A wire lock turns and slides on two short pivots, one above and one below an aluminium plate nose. One design should serve both places. Measure from the seat at the bottom of each hole, outwards; mm.
- Holes: 3.0 across, then an M2.5 thread, 5.4 deep, behind the seat.
- Lock arms: 1.6 thick, with 3.05 eyes.
- Upper place: hole mouth at 1; the arm rests with its outer face at 9.8 and must stay captive. A spring of 3.2 inside diameter needs guiding.
- Lower place: hole mouth at 5.6; the arm rests against it, slides out 2.8 and must stop there.
- Side load from the arm: 460 N below, 41 N above.
- Removable; washed at 60 °C.
- 1,000 a year.

Both places lead to the same length. Below, the arm's outer face must stop at 5.6 + 1.6 + 2.8 = 10. Above, the arm ends at 9.8. A shoulder 10 long under a head therefore ends the stroke in one place and keeps the lock on in the other.

I turn it as a shoulder screw, 2.98 across, which fits the hole closely, lets the eyes slide and guides the spring. The head is 4.5 across, wide enough to hold the arm, and only 1.2 high, with a 1 mm screwdriver slot.

Below, 460 N acts 0.8 mm outside the hole, about 140 MPa in bending, and more if the aluminium edge gives way. Annealed 304 leaves little margin for that, so I use 17-4PH and passivate it.

Behind the shoulder a 1.9 neck lets it seat squarely before the M2.5 thread begins.

The pressed lock rubs under the lower head as it turns, and could unscrew it. Both screws are therefore set with a removable grade of threadlocker, rated above 60 °C, on the thread only, so that the arms still turn freely.

The model, in FreeCAD:

```python
"""Lock stem. A slotted shoulder screw; its shoulder seats on z = 0."""

import FreeCAD as App
import Part
from FreeCAD import Vector

STEM_D = 3
STEM_FIT = 0.02
STEM_L = 10
STEM_HEAD, STEM_HEAD_H, STEM_SLOT, STEM_SLOT_DEEP, STEM_CHAMFER = 4.5, 1.2, 1, 0.6, 0.3  # stands proud
STEM_THREAD = 2.5
STEM_THREAD_L = 4.7
STEM_NECK = 1.9
STEM_NECK_L = 0.9

shoulder = Part.makeCylinder((STEM_D - STEM_FIT) / 2, STEM_L)
neck = Part.makeCylinder(STEM_NECK / 2, STEM_NECK_L, Vector(0, 0, -STEM_NECK_L))
thread = Part.makeCylinder(STEM_THREAD / 2, STEM_THREAD_L - STEM_NECK_L, Vector(0, 0, -STEM_THREAD_L))
head = Part.makeCylinder(STEM_HEAD / 2, STEM_HEAD_H, Vector(0, 0, STEM_L))
stem = shoulder.multiFuse([neck, thread, head]).removeSplitter()

rims = sorted(stem.Edges, key=lambda e: e.CenterOfMass.z)
stem = stem.makeChamfer(STEM_CHAMFER, [rims[0], rims[-1]])

slot = Part.makeBox(
    2 * STEM_HEAD, STEM_SLOT, STEM_SLOT_DEEP,
    Vector(-STEM_HEAD, -STEM_SLOT / 2, STEM_L + STEM_HEAD_H - STEM_SLOT_DEEP),
)
result = stem.cut(slot)
Part.show(result)
```
